This part joins a robot's elbow joint to its forearm, turning the load path by 90°. The origin is the centre of the large port's rim; z points to the elbow joint, x along the forearm.
- Large port, facing z: a Ø107.9 flange enters by 6; eight M4 on Ø97 at ±15, ±75, ±105 and ±165° from x; a radial M3 at 7°, 3 below the rim. Neighbour Ø114.
- Small port, facing x, centred at x = 76, z = −50.5: a Ø69.9 flange enters by 5; ten M3 on Ø61, every 30° from z except 0 and 180°; a radial M2.5 on the z side, 2.5 below the rim. Neighbour Ø75.
- Coupling screws enter the M4 threads by up to 10 and the M3 by up to 7.
- Four wires pass through.
- Peak moment 207 N m. Dusty shop.
- 2,000 a year.

Two ports of different size, at right angles and offset, call for a hollow casting. Behind each port's ring of screws the inside is wider than the mouth, Ø84 at one end and Ø50 at the other, so no steel core could be drawn out. A sand core can simply be shaken out. A356 in sand suits 2,000 a year.

The skin flows from one round to the other without a corner, about 5 mm thick and somewhat more on the outside of the bend. Near the forearm it is like a Ø75 tube with a 5 mm wall, where 207 N m gives about 11 MPa.

The screws need more depth than the skin has. Solid rings, 15.5 and 11 mm thick below the recesses, take threads 12 and 8 deep. Chills help these thick rings to freeze soundly.

Both port recesses are milled, because they set the angle between the axes. Powder coating covers the rest.

CAD program (build123d, mm):

```python
"""Elbow bend."""

import math
from collections import namedtuple
from types import SimpleNamespace
from build123d import *

SHOULDER_OFFSET = 140.5  # base axis to upper arm
ELBOW_OFFSET = 121.5  # upper arm back to forearm
WRIST_OFFSET = 102.5  # forearm to J5, and J4 to J6
LEAD_IN = 0.4
PITCH = {2: 0.4, 2.5: 0.45, 3: 0.5, 4: 0.7, 5: 0.8, 6: 1, 8: 1, 20: 1.5}  # M8 and M20 are the sockets' fine threads
DRILL_POINT = 140
DRAFT = 1
MODULE = dict(
    name=("Large", "Small"),
    r=(58, 38),  # barrel
    port_r=(57, 37),
    blend=(4, 4),  # between barrel and port
    front=(-62, -45),  # front face of the housing
    out=(71, 53),  # centre to the rim of the neighbour's port
    span=(SHOULDER_OFFSET, WRIST_OFFSET),
    rim=(48, 30),  # height of the slanted rim on the axis
    slant=(14, 15),
    crease=((-65, -58, -44, -39, -45, -54, -58), (-42, -38, -30, -29, -34, -40, -42)),  # wavy step, each 30 degrees from the port
    top=(79, 59),  # of the cap
    cap_wall=(2.5, 2),
    cap_edge=(6, 1.5),
    cap_fillet=(1.25, 1),  # of its inside corners, half the wall
    facet=((37, 10), (24, 20)),  # the cap's top falls away on both sides: from where, and how steeply
    bead=(2, 2.5),  # round the cap's rim
    bay=(10, 8.5),  # recess for a cap screw
    cap_seat=(77, 56.3),  # under the cap screws' heads
    post_r=(43, 29),
    post_angles=((45, 135, 225, 315), (60, 180, 300)),
    cap_post=(15, 8),
    screw=(4, 3),  # of coupling, gear and flanges
    flange_r=(54, 35),
    recess=(6, 5),  # of the port, for the flange
    gap=(4.6, 3.6),  # spanner gap
    gap_r=(42, 25),
    coupling_r=(48.5, 30.5),
    coupling_angles=([a for a in range(15, 360, 30) if a % 45], [a for a in range(0, 360, 30) if a % 180]),
    coupling_screw=(16, 12),
    coupling_washer=((8, 0.8), (6, 0.6)),  # captive, ISO 10673 type S; it passes the keyhole with the head
    coupling_thread=(12, 8),
    keyhole=(9, 7),
    locator=(3, 2.5),  # radial locating screw
    locator_angle=(7, 0),
    band=(6, 5),
    port_rings=((17, 20, 41, 44, 53), (11, 13, 25.5, 27.5, 34)),  # edges of the port's pockets
    port_rib=(3, 2),
    port_floor=(29, 22),
    open_pockets=(2, 4),  # inner pockets that are merged for the wires
    way=(18, 14),  # width of the wire way
    ratio=(121, 101),  # gears of 120 and 100 to 1 with the flexspline held
    gear_r=(55, 35),
    gear_length=(34, 23.5),
    gear_ring=(25, 16.5),  # width of its crossed roller bearing
    gear_screw_r=(51, 32),
    gear_screws=(12, 8),
    gear_screw=(35, 25),
    output_r=(42.5, 25),
    output_bore=(32, 18.5),
    output_screw_r=(38.5, 22),
    output_screw=(16, 14),
    cam_thread=(3, 2),
    cam_screw=(25, 16),
    disc=(4, 3),  # thickness of the front flange
    front_bearing=((30, 42, 7), (20, 32, 7)),
    rear_bearing=((25, 37, 7), (17, 26, 5)),
    rear_boss=(3, 0),  # sets that bearing toward the rotor, which gives the clutch spring its length
    tail_bearing=((17, 23, 4), (10, 15, 4)),  # on the wire tube
    seal_r=(18.5, 14),
    inner_seal_r=(16, 11),
    hub_o_ring=((19.5, 1.5), (12, 1)),  # bore and cord; round the hub's spigot
    output_o_ring=((66.5, 1.5), (38.5, 0.6)),  # in the gear maker's groove, under the output flange
    gear_o_ring=((92, 1.5), (56, 1)),  # in the front flange, under the gear ring
    stator_r=(42.5, 25),
    stator_bore=(31.5, 17.5),
    stack=((-9.5, 13.5), (-6, 2)),
    winding=(5.5, 4),
    stator_rim=(2.2, 1.6),
    rotor_bore=(25.5, 13),
    sleeve=(4, 3.5),  # wall round the stator
    wall=(3.5, 3),
    deck=(21.5, 8.5),  # seat of the rear flange
    deck_bore=(41, 24),
    deck_screw_r=(48, 28.5),
    deck_angles=((75, 165, 195, 285), (22.5, 112.5, 247.5, 337.5)),
    shaft_bore=(9, 5.5),
    tail_r=(11, 7),  # of the motor shaft
    shaft_flat=(0.8, 0.6),  # drives the clutch plates
    clutch_spring=((25.4, 28.6), (17.4, 19.8)),  # bore and outside of the wave spring
    clutch_strip=(0.6, 0.3),  # its thickness
    clutch_free=(11, 10),
    lining_bore=(17.5, 10.5),  # of the friction washers
    circlip=((21, 1.2, 4.2), (13.4, 1, 3.5)),  # DIN 471: groove, thickness and lug
    tube_bore=(7, 4.1),
    hub_r=(18, 13.5),
    hub_boss=(11, 7),
    hub_screw_r=(14, 10),
    pin_angle=(270, 240),
    reader_angle=(90, 120),
    encoder_r=(20.5, 13),
    board_r=(49, 33),
    wire=(2.6, 2.2),  # power wire
    phase_wire=(2.2, 1.3),
    riser=(46, 31),  # where the wires rise past the board
    notch=(40, 27),  # its width in carrier and board
    terminal=((9, 10, 11.4), (7.6, 7, 9.2)),  # depth, width and height of the screw terminal
    terminal_x=(22, 13),  # of the onward terminal
    terminal_pitch=(5, 3.5),
    feed_at=((31, -14.5), (18.5, -9)),  # the terminal that the port's wires enter
    bus_at=((33, 13), (20, 8.5)),
    motor_x=(13, 9),  # of the motor socket's pins
    motor_pins=((3.5, 1.9), (2.5, 1.2)),  # pitch and hole
    motor_pegs=((10, 13, 1), (7.2, 5, 1.7)),  # how far before the pins, how far apart, and their holes
    motor_plug=((24, 16.4, 5.4), (17, 8.5, 4)),
)
LARGE, SMALL = (SimpleNamespace(**{key: pair[k] for key, pair in MODULE.items()}) for k in (0, 1))
PROUD = 0.6
REAR_FLANGE, REAR_SPIGOT = 6.5, 1.5
SEAL_WIDTH = 4
LOWER_POST = 15
MIDDLE_POST = 12
CARRIER, BOARD = 3, 1.6
HUB_SINK = 3
BUSH_LENGTH = 4
BEARING_FLANGE = (0.75, 0.8)  # of the tail bearing
STAR = 2
LINING = 0.5
CLUTCH_PLATE = 0.8
PIN_STROKE = 2.5
PIN_SLEEVE, SLEEVE_SINK = (8, 8), 7  # drill bush DIN 179
SOLENOID = (10, 12, 11)
ENCODER = 5
READER = (8, 18, 5)
READER_GAP = 0.4
for m in (LARGE, SMALL):
    m.port = m.span - m.out  # centre to the rim of its own port
    m.face = -m.out - m.recess  # of the output flange
    m.plate = PROUD - m.out  # back of its keyhole plate
    m.back = m.front - 0.5  # of the output flange, on the gear
    m.gear_end = m.back + m.gear_length
    m.shoulder = m.gear_end + m.disc
    m.shaft_end = m.gear_end - 3
    m.cam_screw_r = (m.front_bearing[0] / 2 + m.shaft_bore) / 2
    m.cam_seat = m.shaft_end + 2.5 * m.cam_thread - m.cam_screw
    m.front_seat = m.gear_end + SEAL_WIDTH + 1
    m.rear_face = m.deck - REAR_SPIGOT
    m.rear_seat = m.rear_face - m.rear_boss
    m.floor = m.deck + REAR_FLANGE
    m.pin_r = m.encoder_r + SOLENOID[0] / 2 + 1
    m.pin_seat = m.floor - SLEEVE_SINK + PIN_SLEEVE[1]
    m.star = m.pin_seat + PIN_STROKE
    m.clutch = (m.star - LINING - CLUTCH_PLATE, m.star + STAR + LINING + CLUTCH_PLATE)
    m.clutch_fitted = m.clutch[0] - m.rear_seat - m.rear_bearing[2]
    m.fast_ring = m.clutch[1] + m.circlip[1]
    m.groove = (m.clutch[1] - 0.1, m.fast_ring)
    m.carrier = m.floor + LOWER_POST
    m.board = m.carrier + CARRIER + MIDDLE_POST
    m.post_top = m.board + BOARD + m.cap_post
    m.tube_r = m.tail_bearing[0] / 2
    m.tube = (m.face + HUB_SINK + BUSH_LENGTH, m.carrier + CARRIER + BEARING_FLANGE[1] + ENCODER)
    m.lead_r = (m.stator_r + m.stator_bore) / 2
    m.socket_r = m.board_r - 7
    m.grommet_r = m.socket_r + 1.5
    m.reader_r = m.encoder_r + READER_GAP + READER[0] / 2
    m.gear_angles = [(k + 0.5) * 360 / m.gear_screws for k in range(m.gear_screws)]
    m.port_plane = Plane((m.port, 0, 0), x_dir=(0, 0, 1), z_dir=(1, 0, 0))
    m.rim_plane = Plane(Pos(0, 0, m.rim) * Rot(0, -m.slant, 0))
FORE_R = 37.5
BEND_REACH = 76
BEND_DROP = ELBOW_OFFSET - LARGE.out
BEND_PLANE = Plane((BEND_REACH, 0, -BEND_DROP), x_dir=(0, 0, 1), z_dir=(1, 0, 0))
BEND_ROWS = [  # the sections that steer it, each from the outside of the bend (x, z) to its inside (x, z), and half its width
    (-LARGE.port_r, 0, LARGE.port_r, 0, LARGE.port_r), (-57, -42, 57, -7, 57), (-24, -91, 60, -12, 44),
    (BEND_REACH, -BEND_DROP - FORE_R, BEND_REACH, FORE_R - BEND_DROP, FORE_R)]
BEND_WALL, BEND_MOUTHS, BEND_RINGS = 5, (42, 25), (21.5, 16)
Holes = namedtuple("Holes", "plane spots d depth kind through sink", defaults=("plain", False, None))


def polar(r, angle):
    return r * math.cos(math.radians(angle)), r * math.sin(math.radians(angle))


def around(r, angles):
    return [polar(r, a) for a in angles]


def from_outside(r, angle, z, *rest, on=Plane.XY, **more):
    return Holes(Plane(on.location * Rot(0, 0, angle) * Pos(r, 0, z) * Rot(0, 90, 0)), [(0, 0)], *rest, **more)


def drilled(holes):
    """Diameter and full depth of the drill."""
    if holes.kind == "tap":
        return holes.d - PITCH[holes.d], holes.depth + (0 if holes.through else 2 * PITCH[holes.d])
    if holes.kind == "ream":
        return round(holes.d) - 0.25, holes.depth + (0 if holes.through else 1)
    if holes.kind == "bore":
        return holes.d - 0.5, holes.depth
    return holes.d, holes.depth


def outline(points):
    """A closed run of (x, y, signed radius of the arc that ends there). A corner's third size is its chamfer, or its radius if negative."""
    run = []
    for before, here, after in zip(points[-1:] + points[:-1], points, points[1:] + points[:1]):
        if len(here) == 2:
            run.append((*here, 0))
            continue
        at, size = Vector(here[:2]), here[2]
        back, on = (Vector(before[:2]) - at).normalized(), (Vector(after[:2]) - at).normalized()
        reach = size if size > 0 else -size / math.tan(math.radians(back.get_angle(on)) / 2)
        a, b = at + back * reach, at + on * reach
        run += [(a.X, a.Y, 0), (b.X, b.Y, 0 if size > 0 else math.copysign(size, on.cross(back).Z))]
    return run


def face_of(points, plane=Plane.XY):
    run = outline(points)
    with BuildSketch(plane) as sketch:
        with BuildLine():
            for a, b in zip(run[-1:] + run, run):
                RadiusArc(a[:2], b[:2], -b[2]) if b[2] else Line(a[:2], b[:2])
        make_face()
    return sketch.sketch


def turn(profile, mode=Mode.ADD, on=Plane.XY):
    """Revolves a half section of (r, z) about the normal of a plane."""
    return revolve(on.location * face_of(profile, Plane.XZ), Axis(on.origin, on.z_dir), mode=mode)


def drill(*sets):
    for holes in sets:
        d, depth = drilled(holes)
        point = 0 if holes.through or holes.kind == "bore" else d / 2 / math.tan(math.radians(DRILL_POINT / 2))
        wall = [(holes.d / 2, 0)]
        if holes.sink:
            wide, deep = holes.sink
            wall = [(wide / 2, 0), (wide / 2, -deep), (holes.d / 2, -deep)] if deep else [(wide / 2, 0), (holes.d / 2, (holes.d - wide) / 2)]
        core = [(d / 2, -holes.depth), (d / 2, -depth)] if depth > holes.depth else []
        tool = turn([(0, 0), *wall, (holes.d / 2, -holes.depth), *core, (0, -depth - point)], Mode.PRIVATE)
        add([holes.plane.location * Pos(*spot) * tool for spot in holes.spots], mode=Mode.SUBTRACT)


def lean(length, angle=DRAFT):
    return length * math.tan(math.radians(angle))


def port_holes(m, on, through=None):
    """Threads for the coupling screws, and the hole for the locating screw in the port's rim."""
    return [Holes(on.offset(-m.recess), around(m.coupling_r, m.coupling_angles), m.screw, through or m.coupling_thread, "tap", bool(through)),
            from_outside(m.port_r + 0.8, m.locator_angle, -m.recess / 2, m.locator + 0.2, m.port_r + 1.2 - m.flange_r, on=on, through=True)]


def port_recess(m, on):
    turn([(0, -m.recess), (m.flange_r, -m.recess), (m.flange_r, -LEAD_IN), (m.flange_r + LEAD_IN, 0), (m.r + 2, 0), (m.r + 2, 3), (0, 3)], Mode.SUBTRACT, on)


def bend_body(inset):
    """Two mirrored faces that flow from the round of the large port to the round of the tube."""
    net = []
    for x0, z0, x1, z1, half in BEND_ROWS:
        a, b = Vector(x0, 0, z0), Vector(x1, 0, z1)
        inward = (b - a).normalized() * inset
        a, b, out = a + inward * 1.2, b - inward, Vector(0, 2 * (half - inset), 0)
        net.append([a, a + out, b + out, b])
    side = Face.make_bezier_surface(net, [[1, 1 / 3, 1 / 3, 1]] * len(net))
    sides = [side, side.mirror(Plane.XZ)]
    ends = [Face(rim) for rim in Wire.combine([e for face in sides for e in face.edges() if abs(e.center().Y) > 1])]
    return Solid(Shell(sides + ends))


def bend_room(past):
    """The hollow between the two screw rings, and its mouths, which run on past the ports."""
    with BuildPart() as room:
        add(bend_body(BEND_WALL))
        split(bisect_by=Plane.XY.offset(-BEND_RINGS[0]), keep=Keep.BOTTOM)
        split(bisect_by=BEND_PLANE.offset(-BEND_RINGS[1]), keep=Keep.BOTTOM)
        for on, r, ring in zip((Plane.XY, BEND_PLANE), BEND_MOUTHS, BEND_RINGS):
            turn([(0, -ring - 2), (r, -ring - 2), (r, past), (0, past + lean(r, 3))], on=on)
    return room.part


BEND_HOLES = [*port_holes(LARGE, Plane.XY), *port_holes(SMALL, BEND_PLANE)]

with BuildPart() as piece:
    add(bend_body(0))
    add(bend_room(1), mode=Mode.SUBTRACT)
    port_recess(LARGE, Plane.XY)
    port_recess(SMALL, BEND_PLANE)
    drill(*BEND_HOLES)

result = piece.part
```
